Two identical legs, front and rear, carry a 1.75 kg model helicopter on its skids; at 300 machines a year that makes 600. Measure from the floor on the centreline, x forward. The skids are 7 mm tubes along x, at y = ±80 and 7 mm up, and each must be locked against sliding. Two 5 mm rods, also along x, pass at y = ±21, 63 mm up.

The frame comes down as a block 47.2 mm wide that rests 67 mm up. It is held from each side by two screws of up to 2.5 mm, at x = ±2.8 and 70.5 mm up. A firm landing at 3 g puts up to 14.5 N on a foot and must leave no damage. The part lives outdoors on grass.

Landing energy has to go somewhere, so the leg should bend and spring back. PA6 does that, and 600 equal pieces a year justify a mould.

The shape is an arch drawn along x, so that a simple mould opens in that direction with 0.6° of draft. The legs are 11 mm wide and 3.4 mm thick at the parting face. Over a 56 mm lever, 14.5 N gives about 41 MPa at the top of the leg. That is close to what damp nylon stands, so a drop test must confirm it.

The crown is 3.2 mm thick and carries the frame from below, while 2.5 mm ears reach up beside it for the screws. Round bosses surround the rods. Each foot is 15 mm long round the skid, with a rib on top that gives an M2.5 set screw nearly 5 mm of thread. The bores are cored small and drilled to size in a jig, because draft would leave the tubes loose at one end.

The part in build123d (millimetres):

```python
"""Strut. An arch swept forward, moulded along x; its origin lies on the floor under the crown."""

import math
from build123d import *

X, Y, Z = Vector(1, 0, 0), Vector(0, 1, 0), Vector(0, 0, 1)
SIDES = (1, -1)  # left, right
ON_BASE = (Align.CENTER, Align.CENTER, Align.MIN)


def tan(degrees):
    return math.tan(math.radians(degrees))


PITCH = {2: 0.4, 2.5: 0.45, 3: 0.5}
CLEAR = {2: 2.2, 2.5: 2.7, 3: 3.2}
PLAY = 0.05
LEAD_IN = 0.3
PLATE = 1.6
HALF_WIDTH, SPACER = 15.4, 5
UPPER_OUT = HALF_WIDTH + PLATE
LOWER_IN = UPPER_OUT + SPACER
LOWER_OUT = LOWER_IN + PLATE
SKID_Y = 80
SKID_Z = 7
SKID_D = 7
CROWN_TOP, CROWN_THICK, EAR_TOP, EAR_THICK, EAR_SCREW, EAR_SCREW_Z = 67, 3.2, 74, 2.5, 2.8, 70.5
EAR_IN = LOWER_OUT + 0.05
EAR_OUT = EAR_IN + EAR_THICK
STRUT_WIDTH, STRUT_SWEEP, STRUT_DRAFT, LEG_THICK = 11, 8.5, 0.6, 3.4
LEG_ARC = ((24, 63.5), (55, 44), (76.5, 9.5))
FOOT_D, FOOT_LENGTH, FOOT_RIB = 10.5, 15, (6, 8.5)
ROD_D = 5
ROD_Y = 21
ROD_Z = 63


def outline(corners, plane=Plane.XY):
    """A closed sketch through corners (u, v), or (u, v, radius) where they are rounded."""
    with BuildSketch(plane) as sketch:
        Polygon(*[corner[:2] for corner in corners], align=None)
        for corner in corners:
            if len(corner) > 2:
                fillet(sketch.vertices().sort_by_distance(corner[:2])[0], corner[2])
    return sketch.sketch


def plain(at, along, d, depth):
    return {"at": tuple(at), "along": tuple(along), "d": d, "depth": depth}


def tapped(at, along, size, thread):
    """A thread, drilled three pitches deeper."""
    return {**plain(at, along, size - PITCH[size], thread + 3 * PITCH[size]), "tap": size, "tap_depth": thread}


def drill(holes):
    """Cuts a list of holes into the part that is being built."""
    for hole in holes:
        with Locations(Plane(hole["at"], z_dir=hole["along"])):
            Cylinder(hole.get("ream", hole["d"]) / 2, hole["depth"], align=ON_BASE, mode=Mode.SUBTRACT)
            if "tap" in hole:
                Cylinder(hole["tap"] / 2, hole["tap_depth"], align=ON_BASE, mode=Mode.SUBTRACT)
            if "countersink" in hole:
                Cone(hole["countersink"] / 2, 0, hole["countersink"] / 2, align=ON_BASE, mode=Mode.SUBTRACT)


STRUT_REAR = [(STRUT_SWEEP - FOOT_LENGTH / 2, -5), (STRUT_SWEEP - FOOT_LENGTH / 2, 13), (STRUT_SWEEP - STRUT_WIDTH / 2 - 0.3, 15), (-STRUT_WIDTH / 2, 61), (-STRUT_WIDTH / 2, 80)]
STRUT_FRONT = [(STRUT_WIDTH / 2, 80), (STRUT_WIDTH / 2, 61), (STRUT_SWEEP + STRUT_WIDTH / 2 - 0.3, 15), (STRUT_SWEEP + FOOT_LENGTH / 2, 13), (STRUT_SWEEP + FOOT_LENGTH / 2, -5)]
STRUT_BORES = [{**plain((x, side * y, z), X, d + PLAY, length + 2), "countersink": d + 2 * LEAD_IN} for side in SIDES
               for x, y, z, d, length in ((-STRUT_WIDTH / 2, ROD_Y, ROD_Z, ROD_D, STRUT_WIDTH), (STRUT_REAR[0][0], SKID_Y, SKID_Z, SKID_D, FOOT_LENGTH))]
STRUT_HOLES = ([plain((a * EAR_SCREW, side * (EAR_OUT + 1), EAR_SCREW_Z), Y * -side, CLEAR[2.5], EAR_THICK + 2) for a in SIDES for side in SIDES]
               + [tapped((STRUT_SWEEP, side * SKID_Y, SKID_Z + FOOT_RIB[1]), -Z, 2.5, 6.5) for side in SIDES])


def strut_arch(x):
    """The strut's section across x, which the draft thins toward the nose."""
    less = (x + STRUT_WIDTH / 2) * tan(STRUT_DRAFT)
    with BuildSketch(Plane.YZ.offset(x)) as arch:
        with BuildLine():
            leg = ThreePointArc(*LEG_ARC, mode=Mode.PRIVATE)
            inner, outer = ([leg @ t + (leg % t).rotate(Axis.Z, hand * 90) * (LEG_THICK / 2 - less) for t in (0, 0.5, 1)] for hand in SIDES)
            ThreePointArc(*inner)
            ThreePointArc(*outer)
            Line(inner[0], outer[0])
            Line(inner[2], outer[2])
        make_face()
        with Locations((0, CROWN_TOP - CROWN_THICK / 2)):
            Rectangle(2 * (EAR_IN + 1), CROWN_THICK - 2 * less)
        with Locations((EAR_IN + EAR_THICK / 2, (EAR_TOP + ROD_Z) / 2)):
            Rectangle(EAR_THICK - 2 * less, EAR_TOP - ROD_Z - 2 * less)
        with Locations((ROD_Y, ROD_Z)):
            Circle(ROD_D / 2 + 1.4 - less)
        with Locations((SKID_Y, SKID_Z)):
            Circle(FOOT_D / 2 - less)
            Rectangle(FOOT_RIB[0] - 2 * less, FOOT_RIB[1] - less, align=(Align.CENTER, Align.MIN))
        mirror(about=Plane.YZ)
    return arch.sketch


holes = STRUT_BORES + STRUT_HOLES

with BuildPart() as strut:
    loft([strut_arch(-STRUT_WIDTH / 2 - 1), strut_arch(STRUT_SWEEP + FOOT_LENGTH / 2 + 1)], ruled=True)
    extrude(outline(STRUT_REAR + STRUT_FRONT, Plane.XZ), 2 * SKID_Y, both=True, mode=Mode.INTERSECT)
    drill(holes)

result = strut.part
```
